- Upright beside a robot arm, on which customers hang their own hoses and sensors at whatever height suits them.
- It stands on the top of a 50 mm square tube.
- A steel bracket on the tube's side also lies against one face of the post and holds it at 28, 76 and 124 mm above the tube, on the post's centre line, with M6 screws.
- Usable height: at least 350 mm above the tube.
- Load: 5 kg at the top, while the whole frame accelerates at 4.6 m/s².
- Indoors, dust and weld spatter.
- 240 a year.

Nobody knows yet what will hang here, so fixed holes would be in the wrong place. A slotted aluminium profile lets a customer clamp anything at any height on three sides, and on the fourth above the bracket, which ends 160 mm above the tube.

I use a stock 40 × 40 mm section in 6063-T6 with an 8 mm slot in each face. It fits on the 50 mm tube with one face flush to the tube's side, so the flat bracket touches both. Slot nuts take the bracket's three M6 screws, and the post itself needs no drilling.

The load is light: 5 × 4.6 = 23 N at the top, on a lever of 261 mm above the upper screw, makes 6 N m.

The profile comes anodised and is only sawn, to 385 mm, and deburred at both ends, since a burr would catch the slot nuts that slide in there and cut hands and hoses. No other work is done on it.

CAD program (CadQuery, mm):

```python
"""Post."""

import cadquery as cq

POST_SIDE = 40
POST_SLOT = 8
POST_L = 385


def post_section():
    """40 x 40 profile with a slot 8 in each face."""
    half, lip, room, floor = POST_SIDE / 2, 4, 8, 8
    side = [(-half + 3, -half), (-POST_SLOT / 2, -half), (-POST_SLOT / 2, lip - half), (-room, lip - half), (-room, lip + 4 - half), (-4, -floor)]
    side = [*side, *[(-x, y) for x, y in side[::-1]]]
    return [(x * c - y * s, x * s + y * c) for c, s in ((1, 0), (0, 1), (-1, 0), (0, -1)) for x, y in side]


result = cq.Workplane("XY").polyline(post_section()).close().extrude(POST_L)
```
